Design the washer between the head of an axle screw and the ball-bearing roller that it clamps.

- The screw is 3/8-16 with a 14.3 mm head and a fillet under it, tightened to 34 kN.
- The bearing's inner ring has a 20 mm bore and a 26.5 mm outside diameter. A seal, 0.5 mm below the ring's face, starts at 26.9 mm, and the outer ring, flush with the inner, at 42.5 mm. Both turn; nothing may touch them.
- A sleeve in the bore, 19 mm across at its end face, stands 0.05 mm below the ring's face.
- The washer must press on the ring first with roughly 12 kN, then bend down onto the sleeve, and do so again after every roller change without taking a set.
- Drawing lubricant and wire dust are present.
- 28 go into each machine, at 40 machines a year.

A 14.3 mm head cannot reach a ring with a 20 mm bore, so the washer has to bridge the gap and bend as a stiff spring. Under the head only 72 mm² is in contact, so 34 kN presses with about 470 MPa. Soft steel would dent. I use C45, turned and parted off the bar, then hardened and ground on both faces to remove distortion.

At 4 mm thick I estimate that it takes about 12 kN to close the 0.05 mm gap, with some 820 MPa at the worst point against a hardened yield near 1,250 MPa. Both need a test.

The outside diameter of 25.4 mm covers most of the inner ring and stays 0.75 mm inside the turning seal. The hole is 10.6 mm, to clear the fillet under the head. The outer edges have 0.5 mm chamfers.

CAD program (CadQuery, mm):

```python
"""Upper washer."""

import cadquery as cq

IN = 25.4
WASHER_D, WASHER_T, WASHER_EDGE = IN, 4, 0.5
WASHER_HOLE = 10.6  # clears the fillet under the axle screw's head

result = (
    cq.Workplane("XY")
    .circle(WASHER_D / 2)
    .extrude(WASHER_T)
    .edges("%CIRCLE")
    .chamfer(WASHER_EDGE)
    .faces(">Z")
    .workplane()
    .hole(WASHER_HOLE)
)
```
